- Passes the carry from one number wheel to the next in a pipette's counter, and blocks the next wheel between carries.
- Heights in mm from the lower wheel's underside. Both wheels turn on one axis; the pinion's fixed steel axle, Ø1.5, stands 9.8 from it.
- Lower wheel, acetal: drum Ø15 up to 4.7, with one notch from 3.1 upward. Two teeth beside the notch, of a 20-tooth module 0.7 gear, reach from 3.1 to 6. Elsewhere above the drum the core is Ø12.2.
- Upper wheel: the full 20-tooth gear, from 6.05 to 7.55, then a Ø15 drum. Each carry must turn it 36°.
- Two pinions are stacked on the axle, between floors 12.35 apart; the lower floor is at 1.0. They must stay free in damp air.
- The pinions run in a slot through the body's cross wall, at least 8.1 wide and centred on the axle. It is open behind; the ejector's spring stands 5.8 behind the axle.
- Two per pipette, 100,000 a year.

A carry of 36° is two teeth of the upper wheel's twenty, so the pinion also moves two teeth. With eight teeth that is a quarter turn. Long and short teeth alternate, so every quarter turn restores the same pattern.

The four long teeth start 2.55 mm above the pinion's foot. Two of them lie against the lower drum and block the pinion until the notch lets one through. The four short teeth start at 4.15 mm, above the drum, and on the lower wheel meet only the two carry teeth. All eight drive the upper gear. Each level keeps 0.5 mm from the nearest drum or notch floor, more than the parts can float.

Each pinion is 6 mm high, so the pair has 0.35 mm of end play. PA6 swells in damp air, and I allow 0.2 mm for that. I still choose it because it wears less against acetal wheels than acetal would. The bore is Ø1.58. Hub, long teeth and short teeth follow in rising order, so the mould opens straight.

The model, in OpenSCAD:

```openscad
// Carry pinion. Four long teeth ride on the drum and block it between carries.
// z = 0 is the pinion's foot, 1.05 above the lower wheel's underside.
// DECK_Z, WHEEL_Z and PINION_Z are heights in the whole pipette; only their differences count here.

$fn = 96;

DECK_Z = 172;
MODULE = 0.7;
PINION_TEETH = 8;
BACKLASH = 0.12;
PINION_R = 3.4;
PINION_ROOT = 2;
// wheels and pinions float against each other by less than the gap between teeth and drums
END_PLAY = 0.05;
LEVEL_GAP = 0.5;
WHEEL_Z = DECK_Z + END_PLAY;
WHEEL_H = 6;
DRUM_FROM = 1.5;
NOTCH_FROM = 3.1;
DRUM_TO = 4.7;
AXLE_D = 1.5;
HUB_D = 3.4;
PINION_Z = WHEEL_Z + END_PLAY + DRUM_FROM - LEVEL_GAP;
eps = 0.01;

// Points of the arc from a through b to c, for arcs that bulge towards +y.
function arc(a, b, c, steps = 12) =
    let (
        u = b - a,
        v = c - a,
        centre = a + [v.y * (u * u) - u.y * (v * v),
                      u.x * (v * v) - v.x * (u * u)] / (2 * cross(u, v)),
        r = norm(a - centre),
        from = atan2(a.y - centre.y, a.x - centre.x),
        to = atan2(c.y - centre.y, c.x - centre.x)
    )
    [for (i = [0 : steps])
        let (t = from + (to - from) * i / steps)
        centre + r * [cos(t), sin(t)]];

// An involute tooth along +x, radial below the base circle.
module tooth(teeth, root, tip) {
    pitch = MODULE * teeth / 2;
    base = pitch * cos(20);

    function roll(a) = tan(a) * 180 / PI - a;
    function flank_angle(r) =
        (PI * MODULE / 2 - BACKLASH) / (2 * pitch) * 180 / PI
        + roll(20) - roll(acos(min(base / r, 1)));
    function flank(r) = r * [cos(flank_angle(r)), sin(flank_angle(r))];

    side = concat([flank(root - 0.3)],
                  arc(flank(base), flank((base + tip) / 2), flank(tip)));
    half_tip = flank_angle(tip);
    steps = 8;

    polygon(concat(
        [[root - 0.5, 0]],
        side,
        [for (i = [1 : steps - 1])
            let (t = half_tip * (1 - 2 * i / steps))
            tip * [cos(t), sin(t)]],
        [for (i = [len(side) - 1 : -1 : 0]) [side[i].x, -side[i].y]]
    ));
}

long = NOTCH_FROM + LEVEL_GAP + WHEEL_Z - PINION_Z;
short = DRUM_TO + LEVEL_GAP + WHEEL_Z - PINION_Z;

difference() {
    union() {
        cylinder(d = HUB_D, h = long + eps);
        for (level = [[long, 45], [short, 0]])
            translate([0, 0, level[0]])
                linear_extrude(WHEEL_H - level[0]) {
                    circle(PINION_ROOT);
                    for (i = [0 : PINION_TEETH / 2 - 1])
                        rotate(level[1] + i * 720 / PINION_TEETH)
                            tooth(PINION_TEETH, PINION_ROOT, PINION_R);
                }
    }
    translate([0, 0, -eps])
        cylinder(r = AXLE_D / 2 + 0.04, h = WHEEL_H + 2 * eps);
}
```
